- Rear wall of the box that guides a gantry's vertical ram. It carries the lifting drive.
- Datum: middle of the lower edge, which stands on the carriage plate; height z. From below come M8 screws at x = 0 and ±65 and 8 mm dowels at ±35.
- Side walls, 15 thick, meet its front with their outer faces at x = ±107.5; M6 threads at z = 50, 125, 200 and 275.
- Two ribs, 12 thick, meet its rear at x = ±86; M6 at z = 30, 160 and 295.
- Drive axis at x = 15.8, z = 240: a 78 mm nose and 68 mm pinion pass through, with 6 of sideways movement. M10 screws at 60 x 134 high.
- Oiling wheel, 42 across, at x = 3.1, z = 138; it moves 6 towards +x to come out. Its holder lies on the rear, with M5 screws at x = -27.2 and 58.8, z = 138.
- Four air hoses and four sensor leads pass through in a rubber bush for a 25 mm hole, at x = -60, z = 125.
- A ram buffer, M8, stands on top at x = 0, z = 325.
- Load at the pinion, 32 in front of the plate: 6.8 kN vertical, 2.6 kN sideways and 2.4 kN along its axis.
- Indoors, moving. 40 a year.

The lifting force enters here and must go down into the carriage and out into walls and ribs. A milled plate of 6061-T6, 215 x 325 x 25, keeps the moving mass down; steel would weigh nearly three times as much.

The thickness serves the threads. The drive's M10 screws reach 18 into the aluminium, 1.8 diameters. Screws, dowels and the buffer's stud also enter the edges, and 25 leaves 8.5 on each side of an 8 mm hole.

The drive's hole is 92, giving the nose 7 all round. The oiling wheel's opening is a 44 slot lengthened by 6, so the wheel moves out of mesh before it is drawn out.

The pinion's offset makes 6.8 kN x 44.5 = 300 N m about the plate's middle. Eight screws to the walls and six to the ribs carry it. The lower dowel holes are drilled through those of the carriage plate, so the two match.

The model, in FreeCAD:

```python
"""Back plate. Drawn lying down: x is the brief's x, y is its height z, and z runs from the rear face, at 0, to the front."""

import math
import FreeCAD as App
import Part
from FreeCAD import Vector

GUIDE_H = 45
TOOTH_PITCH = 20 / 3
RACK_LINE = -16
PINION_TEETH = 30
FELT_TEETH = 18
FELT_OFFSET = 102
FELT_WAY = 44
FELT_HOLDER_HOLES = 86
PINION_R = PINION_TEETH * TOOTH_PITCH / (2 * math.pi)
FELT_R = FELT_TEETH * TOOTH_PITCH / (2 * math.pi)
Z_DRIVE_SLOTS = (134, 60)
MESH_PLAY = 6
NOSE_HOLE = 92
LEAD_IN = 1
SADDLE_T = 25
RAM = 100
RAM_GROOVE_DEPTH = 2.5
BOX_H = 325
BACK_T = SADDLE_T
SIDE_T = 15
BOX_SCREWS = (50, 125, 200, 275)
RIB_Y = 86
RIB_SCREWS = (30, 160, 295)
BACK_FEET = (-65, 0, 65)
BACK_DOWELS = (-35, 35)
Z_DRIVE = 240
HOSE_WAY = (160, -60, 125)
HOSE_WAY_D = 25
RAM_SEAT = RAM / 2 - RAM_GROOVE_DEPTH
BOX_Y = RAM_SEAT + GUIDE_H + SIDE_T
PINION_OFF = RACK_LINE + PINION_R
PITCH = {3: 0.5, 4: 0.7, 5: 0.8, 6: 1, 8: 1.25, 10: 1.5, 12: 1.75, 16: 2, 18: 1}
CLEARANCE = {3: 3.4, 4: 4.5, 5: 5.5, 6: 6.6, 8: 9, 10: 11, 12: 13.5, 16: 17.5}
COUNTERBORE = {3: 6, 5: 10, 6: 11, 8: 14, 10: 18}
PY = Vector(0, 1, 0)
NY = Vector(0, -1, 0)
UP = Vector(0, 0, 1)
DOWN = Vector(0, 0, -1)
SIDES = (-1, 1)


class Row:
    def __init__(self, kind, size, depth, out, at, sink=0, blind=False):
        self.kind = kind
        self.size = size
        self.depth = depth
        self.out = out
        self.at = at
        self.sink = sink
        self.blind = blind


def spaced(pitch, count=2, middle=0):
    return [middle + pitch * (k - (count - 1) / 2) for k in range(count)]


def grid(xs, ys, zs):
    listed = lambda v: v if isinstance(v, (list, tuple)) else [v]
    return [(x, y, z) for x in listed(xs) for y in listed(ys) for z in listed(zs)]


def four(pitches, z, x=0, y=0):
    return grid(spaced(pitches[0], 2, x), spaced(pitches[1], 2, y), z)


BACK_ROWS = {**{f"side {s}": Row("pass", 6, BACK_T, DOWN, grid(s * (BOX_Y - SIDE_T / 2), BOX_SCREWS, 0), 7) for s in SIDES},
             "ribs": Row("pass", 6, BACK_T, UP, grid(spaced(2 * RIB_Y), RIB_SCREWS, BACK_T), 7),
             "drive plate": Row("tap", 10, BACK_T, UP, four(Z_DRIVE_SLOTS[::-1], BACK_T, PINION_OFF, Z_DRIVE)),
             "felt holder": Row("tap", 5, 12, DOWN, grid(spaced(FELT_HOLDER_HOLES, 2, PINION_OFF), Z_DRIVE - FELT_OFFSET, 0), blind=True),
             "hoses": Row("plain", HOSE_WAY_D, BACK_T, UP, [(*HOSE_WAY[1:], BACK_T)]),
             "base": Row("tap", 8, 17, NY, grid(BACK_FEET, 0, BACK_T / 2), blind=True),
             "pins": Row("ream", 8, 16, NY, grid(BACK_DOWELS, 0, BACK_T / 2), blind=True),
             "buffer": Row("tap", 8, 16, PY, [(0, BOX_H, BACK_T / 2)], blind=True)}


def hole_diameter(row):
    return CLEARANCE[row.size] if row.kind == "pass" else row.size


def core_depth(row):
    """A blind thread is drilled 2.5 pitches deeper than it is tapped."""
    return row.depth + 2.5 * PITCH[row.size]


def drill(part, rows):
    """Cuts a table of holes into the piece."""
    for row in rows.values():
        into = row.out * -1
        for p in row.at:
            start = Vector(*p)
            part = part.cut(Part.makeCylinder(hole_diameter(row) / 2, row.depth, start, into))
            if row.sink:
                part = part.cut(Part.makeCylinder(COUNTERBORE[row.size] / 2, row.sink, start, into))
            if row.blind and row.kind == "tap":
                part = part.cut(Part.makeCylinder((row.size - PITCH[row.size]) / 2, core_depth(row), start, into))
    return part


def felt_way(y):
    """The felt oiling wheel's opening, with room to draw it out of mesh."""
    r = FELT_WAY / 2
    x0 = RACK_LINE + FELT_R
    x1 = x0 + MESH_PLAY
    outline = Part.Wire([
        Part.LineSegment(Vector(x0, y - r, 0), Vector(x1, y - r, 0)).toShape(),
        Part.Arc(Vector(x1, y - r, 0), Vector(x1 + r, y, 0), Vector(x1, y + r, 0)).toShape(),
        Part.LineSegment(Vector(x1, y + r, 0), Vector(x0, y + r, 0)).toShape(),
        Part.Arc(Vector(x0, y + r, 0), Vector(x0 - r, y, 0), Vector(x0, y - r, 0)).toShape(),
    ])
    return Part.Face(outline).extrude(Vector(0, 0, BACK_T))


def rims(part, diameter):
    found = [e for e in part.Edges if isinstance(e.Curve, Part.Circle) and abs(2 * e.Curve.Radius - diameter) < 0.01]
    return sorted(found, key=lambda e: e.CenterOfMass.z)


plate = Part.makeBox(2 * BOX_Y, BOX_H, BACK_T, Vector(-BOX_Y, 0, 0))
plate = plate.cut(Part.makeCylinder(NOSE_HOLE / 2, BACK_T, Vector(PINION_OFF, Z_DRIVE, 0)))
plate = plate.cut(felt_way(Z_DRIVE - FELT_OFFSET))
plate = plate.makeChamfer(LEAD_IN, [rims(plate, NOSE_HOLE)[0]])
plate = drill(plate, BACK_ROWS)

result = plate
Part.show(result)
```
